The stem is the backbone of a slider that moves 12 mm in a slim case. Datum: its front face, y back, z up, all on one axis.

- Nozzle: slides on from the front after the tape is laid. Its bore is 4.3 x 7.7 (z) from y = 0 to 12, with a step in front to push on the stem. Grooves 0.5 deep and 5.1 high in its sides let the tapes past. Above and below, windows 2.7 wide and 1.9 long are centred on y = 7.7.
- Small spring on the front face: 3.2 outside, 2.4 inside, 5 N. The plunger that it pushes has a peg inside it, which the stem must stop at y = -3.5.
- Return spring: 4 outside, 3 inside, between y = 35 on this part and a case wall at y = 67.5; 4.8 to 9.6 N.
- Case: 3.0 hole from y = 67.5 to 72.8; side guides 1.9 apart near y = 26, with a gap 4 high between the upper and the lower ones; 6.3 of height.
- Rack: a fork 1.5 wide and 2.5 long grips at y = 72.8 to 75.3.

Clean and used tape, 4.5 wide, pass on either side and must not touch. Pull between nozzle and rack: 13 N. 200,000 a year.

Acetal suits a long sliding part with snap arms, and moulding it parted along its flat plane lets both halves of the tool free the arms.

The front block, 4.2 x 7.6, fills the nozzle's bore. Its arms are 1 thick and 6.5 long; ducking barbs 0.6 high strains them by 1.5 x 1 x 0.6/6.5² = 2%. A tapered peg on the front face, 3.5 long, grips the small spring and stops the plunger's peg.

Behind the block, a blade 1.7 thick and 6 high runs between the guides and keeps the two tapes apart. Gussets 2.6 high ease the step into it, and enter the gap between the upper and lower guides at the end of the push. A collar, 5.6 wide and 1.5 thick, takes the return spring at y = 35, and a 2.7 rod goes on through the spring and the case wall.

The rod's flats for the fork leave 1.4 x 2.2, the weakest section in the pull: 13/3.1 = 4.2 MPa. Behind them the rod is round again, so the fork can't slide off.

CAD program (FreeCAD, mm):

```python
"""Stem. Carries the nozzle in front and the return spring behind its collar; clean tape runs along one side, used tape along the other. The front face, from which the brief counts y, is at y = 28.5 here."""

import math
import FreeCAD as App
import Part
from FreeCAD import Vector

rib_draft = 0.5
stem_y, stem_end, stem_w, stem_h, web, blade_w, gusset_l = 28.5, 40.3, 4.2, 7.6, 1.5, 1.7, 6
collar_w = 5.6
collar_h = 6
spring_y = 63.5
rod_d = 2.7
plate_y0 = 101.3
catch_y, catch_w, catch_l, catch_h, catch_t, core_h = 36.2, 2.4, 1.6, 0.6, 1, 2.6
fork_gap = 1.5
fork_h = 2.3
fork_w = 2.5
fork_end = plate_y0 + fork_w
rod_end = fork_end + web
plunger_end = 18.5
plunger_float = 3
spigot_d = 2.42
spigot_l = (stem_y - plunger_end - plunger_float) / 2

origin, along_y, along_z = Vector(0, 0, 0), Vector(0, 1, 0), Vector(0, 0, 1)


def tan(degrees):
    return math.tan(math.radians(degrees))


def rect(w, h, y):
    """A rectangular wire square to the tool's axis at y."""
    corners = [(-w / 2, -h / 2), (w / 2, -h / 2), (w / 2, h / 2), (-w / 2, h / 2), (-w / 2, -h / 2)]
    return Part.makePolygon([Vector(x, y, z) for x, z in corners])


def duct(w, h, y0, y1):
    """A rectangular core along the axis, or what fits in its hole: w by h at y0, and wider by its draft toward y1."""
    lean = 2 * abs(y1 - y0) * tan(rib_draft)
    return Part.makeLoft([rect(w, h, y0), rect(w + lean, h + lean, y1)], True, True)


def spigot(y0, y1):
    """A tapered peg, on whose root the small spring's end coil grips."""
    length = abs(y1 - y0)
    return Part.makeCone(spigot_d / 2, spigot_d / 2 - length * tan(2), length, Vector(0, y0, 0), Vector(0, y1 - y0, 0))


def prism(points, direction):
    """The closed polygon through the points, extruded."""
    return Part.Face(Part.makePolygon(points + points[:1])).extrude(direction)


h, collar_y, arm_y, arm_end = stem_h / 2, spring_y - web, stem_y + 2, catch_y + catch_l / 2

# two arms, whose barbs snap into the nozzle's windows
arm_gap = prism(
    [
        Vector(-stem_w, y, z)
        for y, z in [(arm_y, core_h / 2), (arm_end + 1, core_h / 2), (arm_end + 1, stem_h), (arm_end, stem_h), (arm_end, h - catch_t), (arm_y, h - catch_t)]
    ],
    Vector(2 * stem_w, 0, 0),
)
barb = prism(
    [Vector(-catch_w / 2, y, z) for y, z in [(arm_end - catch_l, h), (arm_end, h), (arm_end, h + catch_h)]],
    Vector(catch_w, 0, 0),
)

blade = Part.makeBox(blade_w, collar_y - stem_end, collar_h, Vector(-blade_w / 2, stem_end, -collar_h / 2))
blade = blade.makeChamfer(0.3, [e for e in blade.Edges if abs(e.Curve.Direction.y) > 0.9])

gussets = prism(
    [
        Vector(x, y, -core_h / 2)
        for x, y in [(-stem_w / 2, stem_end), (stem_w / 2, stem_end), (blade_w / 2, stem_end + gusset_l), (-blade_w / 2, stem_end + gusset_l)]
    ],
    Vector(0, 0, core_h),
)

x, z = (collar_w - web) / 2, -collar_h / 2
outline = Part.Wire([
    Part.LineSegment(Vector(-x, collar_y, z), Vector(x, collar_y, z)).toShape(),
    Part.Arc(Vector(x, collar_y, z), Vector(collar_w / 2, collar_y + web / 2, z), Vector(x, spring_y, z)).toShape(),
    Part.LineSegment(Vector(x, spring_y, z), Vector(-x, spring_y, z)).toShape(),
    Part.Arc(Vector(-x, spring_y, z), Vector(-collar_w / 2, collar_y + web / 2, z), Vector(-x, collar_y, z)).toShape(),
])
collar = Part.Face(outline).extrude(Vector(0, 0, collar_h))

rod = Part.makeCylinder(rod_d / 2, rod_end - spring_y, Vector(0, spring_y, 0), along_y)

# a flat neck for the rack's fork
neck_y, neck_l = plate_y0 - 0.05, fork_w + 0.1
neck = Part.makeCylinder(rod_d, neck_l, Vector(0, neck_y, 0), along_y).cut(
    Part.Face(rect(fork_gap - 0.1, fork_h - 0.1, neck_y)).extrude(Vector(0, neck_l, 0))
)

result = (
    duct(stem_w, stem_h, stem_y, stem_end)
    .cut(arm_gap)
    .cut(arm_gap.mirror(origin, along_z))
    .multiFuse([barb, barb.mirror(origin, along_z), spigot(stem_y, stem_y - spigot_l), blade, gussets, collar, rod])
    .cut(neck)
    .removeSplitter()
)
Part.show(result)
```
